A tracked rescue robot lifts its nose with flippers, short belt tracks that swing about the front axle; this side plate takes the swinging torque from a hub cap and holds the outer end of the tip wheel's axle. Measured from the front axis, the cap has a 34 mm boss and six M4 threads at 28 mm radius, the first 30° off the line to the tip; two spacers take M4 screws 158 mm along and 37 mm to either side; the axle's M6 screw lies at 276 mm and needs 3 mm of travel to tension the belt. The belt's teeth pass over the plate's edge at radii of 85.6 mm round the front axis and 37.9 mm round the tip, a hard landing brings 110 N m through the cap, and four plates a year work in wet rubble.

The plate has to carry torque in its own plane and stay inside a running belt. A flat laser-cut piece of 2 mm 6061 does that without tooling. Its outline wraps two arcs, R83 and R35, which leaves 2.6 mm under the belt's teeth at the root and 2.9 mm at the tip.

Shared by six screws at 28 mm, 110 N m puts 110 / 0.028 / 6 = 655 N on each. On a 4 mm screw in 2 mm plate that is 82 MPa of bearing pressure, which 6061-T6 stands well. The centre hole is 34.2 mm, so the boss locates the plate and the 4.5 mm screw holes need not. At the tip a 6.6 mm slot with 3 mm of travel points along the flipper, so the axle can be pulled outward and clamped. Paint protects the faces.

The part in build123d (millimetres):

```python
"""Outer flipper plate."""

import math
from functools import cache
from build123d import *

SHEET = 2
CLEAR = {2: 2.4, 2.5: 2.9, 3: 3.4, 4: 4.5, 5: 5.5, 6: 6.6, 8: 9.0}  # clearance drills
FLIPPER_L = 275.86  # centre distance of a 970 belt on 56 and 26 teeth
PLATE_R, TIP_PLATE_R = 83, 35  # the belt's teeth pass 2.6 over the plate's edge at the root, and 2.9 at the tip
FLIPPER_SPACERS = [(158, -37), (158, 37)]
TIP_SLOT = 3  # the tip axle's travel
SPIGOT_PLAY = 0.2
CAP_BOSS = 34
CAP_SCREWS = [(28 * math.cos(math.radians(a)), 28 * math.sin(math.radians(a))) for a in range(30, 360, 60)]


def holes(places, d):
    """Round holes in the current sketch."""
    with Locations(*places):
        Circle(d / 2, mode=Mode.SUBTRACT)


def two_circles(r1, r2, apart):
    """The outline that wraps a circle at the origin and another on +x."""
    sin = (r1 - r2) / apart
    cos = math.sqrt(1 - sin * sin)
    a, b = (r1 * sin, r1 * cos), (apart + r2 * sin, r2 * cos)
    with BuildSketch() as sketch:
        with BuildLine():
            Line(a, b)
            ThreePointArc(b, (apart + r2, 0), (b[0], -b[1]))
            Line((b[0], -b[1]), (a[0], -a[1]))
            ThreePointArc((a[0], -a[1]), (-r1, 0), a)
        make_face()
    return sketch.sketch


def flipper_outline():
    with BuildSketch() as outline:
        add(two_circles(PLATE_R, TIP_PLATE_R, FLIPPER_L))
        holes(FLIPPER_SPACERS, CLEAR[4])
        with Locations((FLIPPER_L, 0)):
            SlotCenterToCenter(TIP_SLOT, CLEAR[6], mode=Mode.SUBTRACT)
    return outline.sketch


@cache
def make_outer_flipper_plate():
    with BuildPart() as plate:
        with BuildSketch():
            add(flipper_outline())
            holes([(0, 0)], CAP_BOSS + SPIGOT_PLAY)
            holes(CAP_SCREWS, CLEAR[4])
        extrude(amount=SHEET)
    return plate.part


result = make_outer_flipper_plate()
```
